- The plate that locates a painted housing while screws are driven into it. An operator puts the housing in and takes it out by hand, hundreds of times a shift.
- Housing: 97.8 along x, 69.8 along y, corners of radius 5, 12 thick; its underside is flat at the rim only.
- Datum: centre of the plate's underside. It stands on two walls, 14 wide, centred at x ±46, with M4 threads at y ±44.
- A clamp presses at x 21, y 0. With the housing's weight and the driver's thrust, count on 330 N down at mid-span.
- A reflex sensor with an M6 body looks up at the housing from the centre and takes a nut underneath.
- A clamp's rod stands beyond x 72.
- Needed: 240 a year. The outline changes with every new product.

Paint and frequent new outlines both point to phenolic laminate, milled from 16 mm plate: it is softer than metal and needs no tooling. The plate is 114 × 112 and lies on both walls.

The recess is 98 × 70 and 7 deep, 0.1 clear of the housing all round, with 4 mm corners inside the housing's 5. Along the long sides only a short flat near each corner guides it, 3 long between the roundings. Between them the recess widens by 10 for fingertips, and a 24 wide notch runs out through the edge, once in front and once behind, so the housing can be gripped diagonally.

The recess's upper edge has a chamfer of 1 mm at 45° all round. With 0.1 of play the housing would catch on a sharp edge, and its paint would be scraped; the chamfer leads it in from up to 1.1 off centre, and 6 of the 7 depth still guide.

A pocket of 56 × 44, 2 deeper, keeps the middle clear of the housing and takes the sensor in a hole tapped M6, drawn as a plain 6 bore; the nut underneath locks it. There 7 mm remain. Over the 78 between the walls, 330 × 78 / 4 on a section 106 × 7 gives 7.4 MPa, which is low for laminate. The M4 heads are sunk beside the recess.

The model, in CadQuery:

```python
"""Fixture nest. Locates the workpiece; a finger notch opens it in front and behind."""

import cadquery as cq


def grid(us, vs):
    return [(u, v) for u in us for v in vs]


def both(size, middle=0):
    return (middle - size, middle + size)


CLEAR = {3: 3.4, 4: 4.5, 5: 5.5, 6: 6.6, 8: 9, 10: 11, 12: 12.5}
SINK = {3: (6.5, 3), 4: (8, 4.5), 5: (9.5, 5.5), 8: (15, 9)}
WALL_X = 46
NEST_W = 114
NEST_L = 112
NEST_T = 16
NEST_DEPTH = 7
NEST_LEAD = 1
WALL_SCREW_Y = 44
WALL_SCREWS = grid(both(WALL_X), both(WALL_SCREW_Y))


def rounded(width, height, radius, bottom, thickness):
    return (
        cq.Workplane("XY", origin=(0, 0, bottom))
        .rect(width, height)
        .extrude(thickness)
        .edges("|Z")
        .fillet(radius)
    )


def outline(corners, bottom, thickness):
    """A polygon, extruded; a third number rounds that corner."""
    body = (
        cq.Workplane("XY", origin=(0, 0, bottom))
        .polyline([c[:2] for c in corners])
        .close()
        .extrude(thickness)
    )
    for u, v, radius in (c for c in corners if len(c) == 3):
        corner = cq.selectors.NearestToPointSelector((u, v, bottom + thickness / 2))
        body = body.edges("|Z").edges(corner).fillet(radius)
    return body


half = [(49, -35, 4), (49, 35, 4), (38, 35, 4), (38, 45, 4), (-14, 45, 3), (-14, NEST_L), (-38, NEST_L), (-38, 35, 4)]
recess = outline(half + [(-x, -y, *r) for x, y, *r in half], NEST_T - NEST_DEPTH, NEST_DEPTH)
nest = rounded(NEST_W, NEST_L, 4, 0, NEST_T).cut(recess)

# The recess's upper edge, without the plate's own outer edges, leads the housing in
rim = cq.selectors.BoxSelector(
    (-(NEST_W / 2 - 3), -(NEST_L / 2 - 3), NEST_T - 0.5),
    (NEST_W / 2 - 3, NEST_L / 2 - 3, NEST_T + 0.5),
)
nest = nest.faces(">Z").edges(rim).chamfer(NEST_LEAD)

nest = nest.cut(rounded(56, 44, 8, NEST_T - NEST_DEPTH - 2, NEST_DEPTH + 2))
nest = (
    nest.copyWorkplane(cq.Workplane("XY", origin=(0, 0, NEST_T)))
    .pushPoints(WALL_SCREWS)
    .cboreHole(CLEAR[4], *SINK[4])
    .pushPoints([(0, 0)])
    .hole(6)
)

result = nest
```
